Insulating core of a 40 A trunking feed unit; x runs from the casing's mouth, heights from its axis.
- Casing: 43.9 mm square inside. A seam stands 2.9 mm in from the far wall, from 6 mm above the axis.
- Keep the first 30 mm free for a contact block.
- Four copper bars, 2 mm thick and 6 high, at 7.5 mm pitch, 12.5 below the axis. Their 7.5 mm shoulders start at x 37.8 and need a stop ahead.
- The outer bars climb 25 mm at 45 degrees from x 54; the inner ones step outwards from x 78.
- A fault pushes the bars sideways with 2.5 N/mm where they lie 7.5 mm apart.
- An M6 bolt crosses at x 47.5 and squeezes the casing with 2 kN; the hole rims are swaged inwards at 45 degrees.
- Near side, x 86: M4 nut and conical washer behind a 2 mm earth strap on the wall.
- The body meets it at x 136 with two 3.5 mm tapping screws, 12.5 above and below the axis.
- 30,000 a year.

One moulding has to insulate, space and brace, so I use flame-retardant glass-filled polyamide, parted at half height.

The bolt passes through a 15 mm tube with a 6.6 mm bore. Its smallest section, beside the seam, is about 129 mm², so 2 kN gives roughly 16 MPa. Each end opens in a 45 degree cone for the casing's rim.

A 2.5 mm front wall at x 35 holds the bars in 2.2 x 6.2 mm slots and stops their shoulders. Barriers 2 mm thick stand between the poles. A comb at x 70 shortens the free run to 31 mm where the bars lie closest, which gives about 75 MPa in a fault. Its lower slots are open, so the inner bars can be lifted in.

The nut sits in a hexagonal pocket that stops it turning. The pocket is deep enough for the washer at its free height, so strap and casing clamp metal to metal. A central spine ends in a post with two 2.9 mm pilot holes for the body's screws.

CAD program (build123d, mm):

```python
"""Carrier."""

from math import radians, tan
from build123d import *

LENGTH = 244
DRAFT = 0.6
WALL = 2.5
RIB = 2
PLAY = 0.2
SLEEVE = 45.5
SHEET = 0.8
BORE = SLEEVE - 2 * SHEET
SEAM_Z = 9
HEM_R = 0.65
SEAM_INSET = 2 * (HEM_R + SHEET) + 0.02  # each fold bears on the other edge
BOLT_X = 47.5
LIP_D, LIP_ANGLE = 9.4, 45  # the hole's rim is swaged into a cone of the bolt tube, and the joint bolt draws it tight
EARTH_X, EARTH_HOLE = 86, 4.5
BAR_T = 2
POLE_PITCH = 7.5
ROW = 12.5
INNER_Y, OUTER_Y = POLE_PITCH / 2, 1.5 * POLE_PITCH
BAR_W = 6
LUG_W = 7.5
SLOT, FLOAT = (BAR_T + 0.2, BAR_W + 0.2), 0.3  # room round a bar, and at each lug
EYE_D = 12
STRAP_Y = (BORE - BAR_T) / 2
NOSE_X, CARRIER_X, BARRIER_END, BARRIER_H = 31, 35, 56, 20.3
TUBE_D, TUBE_BORE = 15, 6.6
COMB_X, COMB_W, COMB_BEAM, SPINE_RIB_W = 70, 18, 6, 13
NUT_AF, NUT_H, NUT_BOSS, SPRING_WASHER, SPRING_WASHER_FREE = 7, 3.2, 6, (9, 4.3, 1), 1.3  # DIN 6796
STRAP_SEAT = STRAP_Y - BAR_T / 2 - PLAY
BOSS = 7.5
BOSS_L = 16
PILOT_D = 2.9
BODY_SCREWS_Z = (-ROW, ROW)
BULKHEAD_X = 145
PAD_L = 6.5
CARRIER_END = BULKHEAD_X - WALL - PAD_L


def across(x, y=0, z=0):
    """The plane square to the unit's axis."""
    return Plane((x, y, z), x_dir=(0, 1, 0), z_dir=(1, 0, 0))


def level(x, y=0, z=0):
    return Plane((x, y, z), x_dir=(1, 0, 0), z_dir=(0, 0, 1))


def drafted(plane, w, h, length, r=0, taper=DRAFT, both=False):
    """A block of w x h on a plane that narrows over its length."""
    with BuildPart() as block:
        with BuildSketch(plane):
            RectangleRounded(w, h, r) if r else Rectangle(w, h)
        extrude(amount=length)
        if taper:
            sides = block.faces().sort_by(Axis(plane.origin, plane.z_dir))[1:-1]
            draft(sides, plane, taper if length > 0 else -taper)
        if both:
            mirror(about=plane)
    return block.part


def pilot(x, y=0, z=0):
    """The cored hole for a tapping screw that comes from the back."""
    with BuildPart() as pin:
        with BuildSketch(across(x, y, z)):
            Circle(PILOT_D / 2)
        extrude(amount=1.5 - BOSS_L, taper=DRAFT)
    return pin.part


BOLT_AXIS = Axis((BOLT_X, 0, 0), (0, 1, 0))


def bolt_bore(side):
    """Half of the bolt tube's bore, which ends in the cone that the sleeve's lip lies on."""
    mouth, throat = (LIP_D + SHEET * tan(radians(LIP_ANGLE / 2))) / 2, (TUBE_BORE + BORE * tan(radians(DRAFT))) / 2
    foot = BORE / 2 - (mouth - throat) * tan(radians(LIP_ANGLE))
    with BuildPart() as pin:
        with BuildSketch(level(BOLT_X).rotated((90 - 90 * side, 0, 0))):
            Polygon((0, 0), (TUBE_BORE / 2, 0), (throat, foot), (mouth, BORE / 2), (mouth, SLEEVE), (0, SLEEVE), align=None)
        revolve(axis=BOLT_AXIS)
    return pin.part


def nut_pocket():
    """The room of the earth nut, of its spring washer at its free height, and of the screw's tip."""
    seat = Plane.XZ.offset(STRAP_SEAT) * Pos(EARTH_X, 0)
    with BuildPart() as pocket:
        with BuildSketch(seat):
            RegularPolygon((NUT_AF + PLAY) / 2, 6, major_radius=False)
        extrude(amount=-SPRING_WASHER_FREE - NUT_H)
        with Locations(seat):
            Cylinder(SPRING_WASHER[0] / 2 + PLAY, 2 * SPRING_WASHER_FREE)
            Cylinder(EARTH_HOLE / 2, 2 * NUT_BOSS)
    return pocket.part


def post_cores():
    """The two pilot holes in the carrier's end post, and the hollow between them."""
    hollow = drafted(across(CARRIER_END), BOSS - 2 * RIB, 2 * ROW - BOSS, RIB - BOSS_L, 1)
    return [hollow, *[pilot(CARRIER_END, z=z) for z in BODY_SCREWS_Z]]


half, post = BORE / 2 - PLAY, CARRIER_END - BOSS_L
comb = (COMB_X - WALL / 2, COMB_X + WALL / 2)  # braces the bars against the force of a short circuit
link = (1.5 - STRAP_SEAT, 1.5 + WALL - STRAP_SEAT)  # passes behind the earth strap's toe

def wall(x0, x1, y0, y1, height, both=True):
    return drafted(level((x0 + x1) / 2, (y0 + y1) / 2), x1 - x0, y1 - y0, -height, both=both)

with BuildPart() as carrier:
    add(wall(CARRIER_X, CARRIER_X + WALL, -half + 1, half - 1, BARRIER_H))  # front wall
    add(wall(NOSE_X, post + RIB, -RIB / 2, RIB / 2, BARRIER_H))  # spine
    add(wall(COMB_X, post + RIB, -SPINE_RIB_W / 2, SPINE_RIB_W / 2, RIB / 2))
    add(wall(post, BULKHEAD_X, -BOSS / 2, BOSS / 2, ROW + BOSS / 2))  # end post, which the body is screwed to
    split(bisect_by=across(CARRIER_END), keep=Keep.BOTTOM)
    for y in (-POLE_PITCH, POLE_PITCH):  # barriers between the poles
        add(wall(NOSE_X, BARRIER_END, y - RIB / 2, y + RIB / 2, BARRIER_H, both=False))
    add(wall(*comb, -half + 1, half - 1, COMB_BEAM / 2))
    add(wall(*comb, -COMB_W / 2, COMB_W / 2, BARRIER_H, both=False))
    for side in (-1, 1):
        add(drafted(level(COMB_X, side * OUTER_Y), 2 * WALL, SLOT[0], COMB_BEAM, taper=-DRAFT, both=True), mode=Mode.SUBTRACT)
        add(drafted(level(COMB_X, side * INNER_Y, LUG_W / 2 + FLOAT - ROW), 2 * WALL, SLOT[0], -ROW, taper=-DRAFT), mode=Mode.SUBTRACT)
        add(wall(NOSE_X, comb[1], *sorted((side * half, side * (half - WALL))), half))  # side wall
    add(wall(*comb, -half + 1, link[1], EYE_D / 2))
    add(wall(COMB_X, EARTH_X, *link, EYE_D / 2))
    add(wall(EARTH_X - EYE_D / 2, EARTH_X + EYE_D / 2, -STRAP_SEAT, NUT_BOSS - STRAP_SEAT, EYE_D / 2))
    with BuildSketch(Plane.XZ):  # spacer tube of the joint bolt
        with Locations((BOLT_X, 0)):
            Circle(TUBE_D / 2)
    extrude(amount=half - 1, both=True)
    with Locations((0, half - SEAM_INSET - PLAY, SEAM_Z - 3)):  # room for the lock seam
        Box(LENGTH, SLEEVE, SLEEVE, align=Align.MIN, mode=Mode.SUBTRACT)
    with BuildSketch(across(CARRIER_X, 0, -ROW)):
        with GridLocations(POLE_PITCH, 0, 4, 1):
            Rectangle(*SLOT)
    extrude(amount=WALL, mode=Mode.SUBTRACT)
    add([bolt_bore(-1), bolt_bore(1), nut_pocket(), *post_cores()], mode=Mode.SUBTRACT)

result = carrier.part
```
